Twenty-five times a year we need the part that ties a profiling robot's box together. Datum: its top face, x to the right from the castor's line, y forward from the wheel axis. A 40 mm wide beam, with a slot 8.2 mm wide along its underside, lies on it along y = 0 and runs off to the left. A wheel housing 60 mm long hangs below, its outer end at x = 53, and must be aimed within 0.05°. A castor with an M10 stem stands at (0, 201) and pushes up with 30 N, up to 22 mm ahead of or behind its stem.

Circuit boards 104 × 58 mm stand on top round (0, 125), and their leads come up from below. A tilt sensor hangs at x = −108. A laser detector stands on top at (0, 248), on two M4 screws 60 mm apart. The floor's splash wall is screwed on from below with two M4 screws, at (±45, 149). Hood walls stand at x = 63 and, ahead of y = 54, at x = −64; the latter turns off to the left along y = 54 and can stray by 1.3 mm. A front plate closes the box at y = 265. A sliding beam's end must stop at x = −177.

Everything mounts on one level, so a flat plate does it: 8 mm 6061, laser-cut to an L of 240 × 285 mm. The left end is itself the sliding beam's stop. The leg's inner edge is at x = −62.5, 1.5 mm from the wall that can stray.

Eight millimetres also takes M4 threads in the edges, three at the front and two at the right, for front plate and hood. A 28 × 26 mm slot lets the leads up.

The wheel housing's position matters most, so its dowel holes are milled in one set-up with the screw holes and with the two 8 mm holes at x = −108 and −37. Spring pins in these line the plate up in the beam's slot; over their 71 mm, 0.05° is only 0.06 mm. Left to themselves they miss that: 8 mm pins can have 0.2 mm of play in the 8.2 mm slot, or 0.16°. So both must be held against the same side of the slot while the plate is screwed to the beam. The outer dowel has a reamed 4 mm hole. The inner one has a slot 4.02 mm wide and 6 mm long, which aims the housing yet forgives the dowels' spacing.

The leg is 125.5 mm wide where it begins, at y = 51. The castor bends it there with 30 × 172 = 5,160 N mm, or 5,160/1,339 = 4 MPa.

The model, in CadQuery:

```python
"""Base frame."""

import cadquery as cq

COARSE = {4: 0.7}
CLEARANCE = {4: 4.5, 6: 6.6}  # ISO 273 medium
COUNTERSINK = 2.24  # head of ISO 10642, in diameters
LEAD_IN = 0.3


def oblong(x0, x1, y0, y1, radius):
    middle = ((x0 + x1) / 2, (y0 + y1) / 2)
    return cq.Sketch().push([middle]).rect(x1 - x0, y1 - y0).reset().vertices().fillet(radius)


PAIR = (-1, 1)
TRACK = 1300
TRACK_LEAST = 1000
DISC_T = 6
HUB_OUT = 22
HUB_X = TRACK / 2 - DISC_T / 2 - HUB_OUT
BEAM = 40
HALF = BEAM / 2
END_CAP_T = 4
SLIDER_X, SLIDER_L = END_CAP_T - HUB_X, 708
END_PLATE_T = 8
SLIDER_END = SLIDER_X + SLIDER_L + END_PLATE_T
BOX_X = 170
BOX_L = 468
SKIN = 3
PLATE = 8
WALL_ROOM = 1.5  # beside the hood's welded inner wall, which strays further than its folds
LEG_FRONT = 265
LEG_X = BOX_L - 133
LEG_MID, CASTOR_Y = 572, 201  # the castor swivels in the middle of the box's leg
LEG_MID_IN = LEG_MID - BOX_X
FRAME_LEFT = SLIDER_END + TRACK - TRACK_LEAST - LEG_MID  # stops the sliding beam at the narrowest track
FRAME_RIGHT, FRAME_INNER, FRAME_STEP = BOX_L - SKIN - LEG_MID_IN, LEG_X + SKIN + WALL_ROOM - LEG_MID_IN, 51
FRAME_OUTLINE = [(FRAME_LEFT, -HALF), (FRAME_RIGHT, -HALF), (FRAME_RIGHT, LEG_FRONT), (FRAME_INNER, LEG_FRONT), (FRAME_INNER, FRAME_STEP), (FRAME_LEFT, FRAME_STEP)]
FRAME_CABLE_SLOT = oblong(-59, -31, 24, 50, 5)
BLOCK_L = 60
BLOCK_SCREWS, BLOCK_DOWELS = [(s * 18 - BLOCK_L / 2, t * 11) for s in PAIR for t in PAIR], [(s * 22 - BLOCK_L / 2, 0) for s in PAIR]
SENSOR_SCREWS, SENSOR_X = [(s * 29.5, t * 11) for s in PAIR for t in PAIR], -108
BOARD_Y = 125
BOARD_SCREWS = [(s * 48, t * 25) for s in PAIR for t in PAIR]
DETECTOR_Y, DETECTOR_SCREW_X = 248, 30
SPLASH_SCREWS = [(s * 45, 149) for s in PAIR]
CASTOR_STEM_HOLE = 10.5
FRAME_BEAM_HOLES = [(x, 0) for x in (-162, -52, -22)]
FRAME_KEY_HOLES = [(x, 0) for x in (SENSOR_X, -37)]
FRAME_BLOCK_HOLES = [(HUB_X - LEG_MID + x, y) for x, y in BLOCK_SCREWS]
DOWEL_D, DOWEL_SLOT_L, DOWEL_SLOT_W = 4, 6, 4.02  # the outer dowel places the wheel housing; the inner one only aims it, in a slot along the line of the two
DOWEL_SLOT_X, DOWEL_HOLE_X = (HUB_X - LEG_MID + x for x, _ in BLOCK_DOWELS)
FRAME_DOWEL_SLOT = oblong(DOWEL_SLOT_X - DOWEL_SLOT_L / 2, DOWEL_SLOT_X + DOWEL_SLOT_L / 2, -DOWEL_SLOT_W / 2, DOWEL_SLOT_W / 2, DOWEL_D / 2)
FRAME_SENSOR_HOLES = [(SENSOR_X + x, y) for x, y in SENSOR_SCREWS]
FRAME_BOARD_HOLES = [(y, BOARD_Y - x) for x, y in BOARD_SCREWS]
FRAME_DETECTOR_HOLES = [(s * DETECTOR_SCREW_X, DETECTOR_Y) for s in PAIR]
FRAME_FRONT_HOLES = [(x, 0) for x in (-48, 0, 48)]
FRAME_HOOD_HOLES = [(y, 0) for y in (52, 232)]  # the rear screw comes out past the rim of the wheel, which turns outside the hood

# Plate, with its top at z = 0
frame = (
    cq.Workplane("XY")
    .polyline(FRAME_OUTLINE).close()
    .extrude(-PLATE)
    .edges(cq.selectors.NearestToPointSelector((FRAME_INNER, FRAME_STEP, -PLATE / 2))).fillet(7)
    .edges(cq.selectors.NearestToPointSelector((FRAME_LEFT, FRAME_STEP, -PLATE / 2))).fillet(4)
)

for slot in (FRAME_CABLE_SLOT, FRAME_DOWEL_SLOT):
    frame = frame.cut(cq.Workplane("XY").placeSketch(slot).extrude(-PLATE))

# Holes through the plate
frame = (
    frame
    .pushPoints(FRAME_BEAM_HOLES).hole(CLEARANCE[6])
    .pushPoints(FRAME_KEY_HOLES).hole(8)
    .pushPoints(FRAME_BLOCK_HOLES).cskHole(CLEARANCE[6], 6 * COUNTERSINK, 90)
    .pushPoints([(DOWEL_HOLE_X, 0)]).cskHole(DOWEL_D, DOWEL_D + 2 * LEAD_IN, 90)
    .pushPoints([(0, CASTOR_Y)]).hole(CASTOR_STEM_HOLE)
    .pushPoints(SPLASH_SCREWS + FRAME_SENSOR_HOLES).hole(4)
    .pushPoints(FRAME_BOARD_HOLES).hole(3)
    .pushPoints(FRAME_DETECTOR_HOLES).hole(CLEARANCE[4])
)

# Blind M4 threads in the edges, each with its core drilled three pitches deeper
core = round(4 - COARSE[4] + 0.01, 1)
frame = (
    frame
    .faces(">Y").workplane(origin=(0, LEG_FRONT, -PLATE / 2))
    .pushPoints(FRAME_FRONT_HOLES).cboreHole(core, 4, 10, 10 + 3 * COARSE[4])
    .faces(">X").workplane(origin=(FRAME_RIGHT, 0, -PLATE / 2))
    .pushPoints(FRAME_HOOD_HOLES).cboreHole(core, 4, 9, 9 + 3 * COARSE[4])
)

result = frame
```
